Fifteen cables and hoses, a bundle of Ø28.5, pass down the centre of a robot's base joint and twist by ±240° as it turns. They must be kept off the hollow drive shaft round them, which spins at up to 3840 rpm. The part hangs from a steel flange that turns with the arm: a Ø31.5 bore, 14 mm deep, closed at its top by a lip of 29 mm bore. Measured down from that lip, the spinning parts end at 189 mm and their narrowest bore is Ø34; a fixed plate lies at 214 mm, and the cables turn sideways above it. Yearly need: 800.

Between a Ø28.5 bundle and a Ø34 spinning bore there are 2.75 mm a side. A drawn tube of Ø32 with a 1.5 mm wall fits: the bundle passes its 29 mm bore, and 1 mm of air is left outside. Stainless steel needs no plating that the moving cables could rub off.

The tube is 192 mm long, so its lower mouth stands 3 mm below the last spinning part and the cables bend clear of it. The top 16 mm are turned to Ø31.54, a press fit of 0.04 mm in the flange, and the end stops against the lip. Bore and lip are both 29 mm, so there is no step inside. The lower mouth has a 0.8 mm chamfer where the cables leave, and the upper one 0.3 mm.

CAD program (build123d, mm):

```python
"""J1 cable tube, drawn at its height in the robot: z = 0 is the underside of the base, and the flange's lip, from which the brief measures down, lies at z = 222."""

import math
from functools import cache
from typing import NamedTuple
from build123d import *

LEAD = 0.5  # lead-in chamfer
DOWEL_GRIP = 0.02
PITCH = {2.5: 0.45, 3: 0.5, 4: 0.7, 5: 0.8, 6: 1, 8: 1.25, 10: 1.5}
CORE_DRILL = {2.5: 2.05, 3: 2.5, 4: 3.3, 5: 4.2, 6: 5, 8: 6.8, 10: 8.5}
POINT, BREAKOUT = 0.182, 0.5  # height of a 140 degree drill point, per diameter; how far a drill passes its depth


def top(z, x=0, y=0):
    return Plane((x, y, z), (1, 0, 0), (0, 0, 1))


def under(z, x=0, y=0):
    return Plane((x, y, z), (-1, 0, 0), (0, 0, -1))


def rear(x, y=0, z=0):
    return Plane((x, y, z), (0, 1, 0), (1, 0, 0))


def moved(place, face):
    return Plane(place * face.location)


def polar(diameter, angles):
    return tuple((diameter / 2 * math.cos(math.radians(a)), diameter / 2 * math.sin(math.radians(a))) for a in angles)


def circle_of(diameter, count, start=0):
    return polar(diameter, [start + 360 * k / count for k in range(count)])


CENTRE = ((0, 0),)


class Holes(NamedTuple):
    """Holes from a face: "drill", "tap" (blind), "tap through", "ream", "sink" (flat floor), "dimple" or "bore" (a seat with a lead-in)."""
    kind: str
    face: Plane
    spots: tuple
    d: float
    depth: float
    countersink: float = 0


class Flat(NamedTuple):
    """A milled face: all is taken off up to height, within a rounded rectangle, but for a spigot of diameter keep."""
    face: Plane
    width: float
    length: float
    radius: float
    height: float
    keep: float = 0


def revolved(profile):
    """A solid about z from (radius, z) corners."""
    with BuildPart() as solid:
        with BuildSketch(Plane.XZ):
            with BuildLine():
                Polyline(*profile, close=True)
            make_face()
        revolve(axis=Axis.Z)
    return solid.part


def chamfered(corners):
    """Breaks each corner given as (radius, z, size)."""
    out = []
    for k, corner in enumerate(corners):
        if len(corner) == 2:
            out.append(corner)
            continue
        for other in (corners[k - 1], corners[(k + 1) % len(corners)]):
            share = corner[2] / math.dist(corner[:2], other[:2])
            out.append(tuple(a + (b - a) * share for a, b in zip(corner[:2], other[:2])))
    return out


def pilot_drill(kind, d, depth):
    """For a tapped or reamed hole: how deep tap or reamer go, and the size and depth of the drill before them."""
    if kind == "ream":
        return depth + 1, round(d - 0.2, 1) if d < 13 else round(d) - 0.25, depth + 2
    full = depth + 2 * PITCH[d] * (kind == "tap through")
    return full, CORE_DRILL[d], full + (3 if kind == "tap" else 2) * PITCH[d]


@cache
def hole_shape(kind, d, depth, countersink):
    r = d / 2
    if kind == "bore":
        return revolved([(0, 0), (r + LEAD, 0), (r, -LEAD), (r, -depth), (0, -depth)])
    if kind == "sink":
        return revolved([(0, 0), (r, 0), (r, -depth), (0, -depth)])
    if kind == "dimple":
        return revolved([(0, 0), (r, 0), (r, -depth), (0, -depth - 0.3 * d)])
    if kind == "drill":
        return revolved([(0, 0), (r, 0), (r, -depth - BREAKOUT), (0, -depth - BREAKOUT - POINT * d)])
    full, core, end = pilot_drill(kind, d, depth)
    mouth = [(countersink / 2, 0), (r, r - countersink / 2)] if countersink else [(r, 0)]
    return revolved([(0, 0), *mouth, (r, -full), (core / 2, -full), (core / 2, -end), (0, -end - POINT * core)])


def outline(width, length, radius):
    with BuildSketch() as sketch:
        if radius == 0:
            Rectangle(width, length)
        elif 2 * radius >= max(width, length):
            Circle(radius)
        elif 2 * radius >= min(width, length):
            SlotOverall(max(width, length), 2 * radius, rotation=90 * (length > width))
        else:
            RectangleRounded(width, length, radius)
    return sketch.sketch


def prism(face, sketch, amount, taper=0, edge=0):
    """The sketch raised from a face, with draft and a rounded end."""
    with BuildPart() as solid:
        extrude(sketch.face(), amount, dir=(0, 0, 1), taper=taper)
        if edge:
            fillet(solid.faces().sort_by(Axis.Z)[-1].edges(), edge)
    return solid.part.solid().moved(face.location)


def cut(*solids):
    add(list(solids), mode=Mode.SUBTRACT)


def machine(*features):
    """Takes milled faces and holes off the piece that is being built."""
    for feature in features:
        if isinstance(feature, Flat):
            sketch = outline(feature.width, feature.length, feature.radius)
            cut(prism(feature.face, sketch - outline(feature.keep, feature.keep, feature.keep / 2) if feature.keep else sketch, feature.height))
        else:
            with Locations(feature.face), Locations(*feature.spots):
                add(hole_shape(feature.kind, feature.d, feature.depth, feature.countersink), mode=Mode.SUBTRACT)


class Motor(NamedTuple):
    """Face at z = 0, shaft up, sockets toward +x or on the rear end."""
    watts: int
    torque: float
    side: float
    pilot: float
    circle: float
    screw: float
    flange: float
    shaft: float
    shaft_length: float
    key: float
    stator: float
    brake: float
    encoder: float
    encoder_d: float
    grams: int
    end_screw: float = 0  # thread in the end of the shaft
    rear_sockets: bool = False

    @property
    def spots(self):
        return circle_of(self.circle, 4, 45)

    @property
    def sockets(self):
        """Middles of the power socket and the encoder socket."""
        if self.rear_sockets:
            return tuple((SOCKET_WIDTH - 2, side * (SOCKET_WIDTH / 2 + 2), -self.stator - self.brake - self.encoder - SOCKET / 2) for side in (1, -1))
        return (self.side / 2 + SOCKET / 2, 0, -self.stator - self.brake / 2), (self.encoder_d / 2 + SOCKET / 2, 0, -self.stator - self.brake - self.encoder / 2)

    @property
    def end_tap(self):
        return Holes("sink", top(self.shaft_length), CENTRE, self.end_screw, 2.4 * self.end_screw)


SOCKET = 6
SOCKET_WIDTH = 12


class Reducer(NamedTuple):
    """Flange from z = 0 up; the output faces up, the input down."""
    size: int
    ratio: int
    flange_d: float
    flange: float
    body_d: float
    back: float
    nose: float
    proud: float
    flange_screw: float
    flange_spots: tuple
    output_d: float
    output_screw: float
    output_spots: tuple
    bore: float
    grams: int
    tilt: int  # N m that its crossed roller bearing is rated for
    hub_d: float = 0
    spigot: float = 0
    hub_screw: float = 0
    hub_spots: tuple = ()
    motor: Motor = None
    tube: float = 0  # how far the output's cable tube stands out of the input hub
    nose_d: float = 0  # where it is not body_d
    sunk: float = 0  # depth of the counterbores in the flange
    port: tuple = ()  # radius and angle of the grease port: on the back, or on the flange's rim
    drain: float = 0  # thread of the oil drain: through the output on its screw circle, opposite the dowel
    slip: float = 0  # play of the dowel in the output, where it is not 0.03

    @property
    def out(self):
        return self.flange + self.nose + self.proud

    @property
    def hub(self):
        return -self.back - 1

    @property
    def pitch_r(self):
        return self.size * 1.27

    @property
    def roller(self):
        return self.size / 10 - 0.4

    @property
    def output_taps(self):
        return Holes("sink", top(self.out), self.output_spots, self.output_screw, 2.2 * self.output_screw)

    @property
    def dowel(self):
        """Diameter and length of the pin that clocks the output; half of it stands out."""
        return (DOWEL, DOWEL_LENGTH) if self.size >= 25 else SMALL_DOWEL

    @property
    def dowel_spots(self):
        return ((0, math.hypot(*self.output_spots[0])),)

    def dowel_hole(self, face, depth):
        """In the piece that the output drives: the dowel is pressed into that on the bench, and slips into the output."""
        return Holes("ream", face, self.dowel_spots, self.dowel[0] - DOWEL_GRIP, depth)

    @property
    def port_tap(self):
        r, angle = self.port
        return Holes("sink", moved(Rot(0, 0, angle), rear(r, 0, self.flange / 2) if 2 * r == self.flange_d else under(-self.back, r)), CENTRE, GREASE_WAY if self.motor else NIPPLE, PORT_DEPTH)

    @property
    def drain_tap(self):
        return Holes("sink", top(self.out), tuple((x, -y) for x, y in self.dowel_spots), self.drain, self.out - self.levels[2])

    @property
    def hub_taps(self):
        return Holes("sink", under(self.hub), self.hub_spots, self.hub_screw, 2.2 * self.hub_screw)

    @property
    def motor_taps(self):
        return Holes("sink", under(-self.back), self.motor.spots, self.motor.screw, 2.2 * self.motor.screw)

    @property
    def levels(self):
        """Start and end of the toothed band, floor of the cup, middle of the rollers."""
        start, floor = -self.back + (5 if self.motor else 2.5), self.out - 2.2 * self.output_screw - 2
        return start, start + (floor - start) * 0.55, floor, (floor + self.out - self.proud - 2) / 2


DOWEL = 5
DOWEL_LENGTH = 12
SMALL_DOWEL = (3, 8)
NIPPLE = 4
PORT_DEPTH = 6.5
GREASE_WAY = 2.5
R1 = Reducer(32, 80, 148, 19.5, 113, 14, 19.5, 3, 5, circle_of(137, 16, 11.25), 110, 6, circle_of(96, 12, 15), 36, 4900, 580, 78, 39, 4, circle_of(68, 6), nose_d=126, sunk=6, port=(74, 112.5))
BASE_TOP = 221
J1_SEAT = 166
J1_OUT = J1_SEAT + R1.out
SHOULDER_FOOT = BASE_TOP + 1
TUBE_D, TUBE_WALL, TUBE_END, TUBE_SEAT, TUBE_GRIP, TUBE_MOUTH = 32, 1.5, 30, 31.5, 0.04, 0.8  # pressed into the output flange, with both mouths eased for the harness
CABLE_TUBE = chamfered([(TUBE_D / 2 - TUBE_WALL, SHOULDER_FOOT, 0.3), ((TUBE_SEAT + TUBE_GRIP) / 2, SHOULDER_FOOT, 0.3), ((TUBE_SEAT + TUBE_GRIP) / 2, J1_OUT - 2), (TUBE_D / 2, J1_OUT - 2),
                        (TUBE_D / 2, TUBE_END), (TUBE_D / 2 - TUBE_WALL, TUBE_END, TUBE_MOUTH)])
profile = CABLE_TUBE
cuts = {}

with BuildPart() as piece:
    add(revolved(profile))
    machine(*cuts.values())

result = piece.part
```
